Please design the pivot boss of a rocker that links a truck's drive wheel and caster. It swings 1.5° each way on a fixed 35 mm pin.

Measure from the middle of the pivot axis, which lies level, along the truck, 262 mm above the floor. The rocker's two 25 mm plates stand 75 to 100 mm either side of the middle and will be cut to suit you; they end 57 mm below the axis. The frame's walls are at 200 mm either side. Allow 4.5 mm of shims at each wall and 1 mm of play in all. Two bushes carry the pin, each 39 mm outside and 30 mm long.

The tail presses down with 16 kN. Driving and braking add 6 kN parallel to the axis, at the floor, 215 mm to one side. Indoor use, some dust; 100 a year.

The 6 kN at the floor tries to tip the rocker lengthwise: 6 × 262 = 1.57 kN·m. The further apart the bushes, the less they feel it, so the boss fills the room between the walls: 400 − 9 − 1 = 390 mm. The bushes' middles are then 360 mm apart. The worst one carries 8 + 4.4 = 12.4 kN upright and 6 × 215 / 360 = 3.6 kN sideways. Together that is 13 kN, or 12 MPa on 35 × 30 mm.

I turn it from S355 tube, which welds well to the plates. It is 60 mm outside, so 10.5 mm of wall remains around each bush and the plates keep 27 mm below it.

Only the ends are finished to size: a 39 mm seat, 30 mm deep, with a lead-in chamfer. Between the seats the bore is 36 mm, clear of the pin, so nothing long has to be bored accurately. Both ends are alike, and two chuckings finish it.

CAD program (build123d, mm):

```python
"""Arm boss. z runs along the pivot axis from one end of the boss; the middle that the brief measures from is at z = 195."""

import math
from build123d import *

TAIL = 1577
SHELL_T = 12
TAIL_IN = TAIL - SHELL_T
BULKHEAD_Y, BULKHEAD_T = 1153, 12
BULKHEAD_REAR = BULKHEAD_Y + BULKHEAD_T
ARM_SHIM = 4.5  # a pack on each face of both walls, made up between 0 and 9 to suit a frame that is welded to 3 mm either way
ARM_BOSS_D, ARM_BOSS_L, ARM_BUSH = 60, TAIL_IN - BULKHEAD_REAR - 2 * ARM_SHIM - 1, (35, 39, 30)


def figure(*points):
    """A face through corners (x, y) or (x, y, radius)."""
    spots, stretches = [Vector(p[0], p[1]) for p in points], []
    for k, here in enumerate(spots):
        back, ahead = (spots[k - 1] - here).normalized(), (spots[(k + 1) % len(spots)] - here).normalized()
        radius = points[k][2] if len(points[k]) > 2 else 0
        half = math.acos(max(-1, min(1, back.dot(ahead)))) / 2
        run = radius / math.tan(half)
        stretches.append((here + back * run, here + (back + ahead).normalized() * (radius / math.sin(half) - radius), here + ahead * run) if radius else (here,))
    edges = []
    for this, following in zip(stretches, stretches[1:] + stretches[:1]):
        edges += [Edge.make_three_point_arc(*this)] if len(this) > 1 else []
        edges += [Edge.make_line(this[-1], following[0])] if (this[-1] - following[0]).length > 1e-6 else []
    face = Face(Wire(edges))
    return face if face.normal_at().Z > 0 else -face


def turned(*steps, mode=Mode.ADD):
    """Revolves an outline of (diameter, z) or (diameter, z, radius) about the z axis."""
    revolve(Plane.XZ * figure(*[(s[0] / 2, *s[1:]) for s in steps]), Axis.Z, mode=mode)


def bushed(outside, length, shaft, seat_d, deep):
    """A tube with a seat for a bush in each end."""
    half = [(shaft + 1, deep), (seat_d, deep), (seat_d, 1), (seat_d + 1, 0), (outside - 1, 0), (outside, 0.5)]
    turned(*half, *[(d, length - z) for d, z in reversed(half)])


with BuildPart() as boss:
    bushed(ARM_BOSS_D, ARM_BOSS_L, *ARM_BUSH)

result = boss.part
```
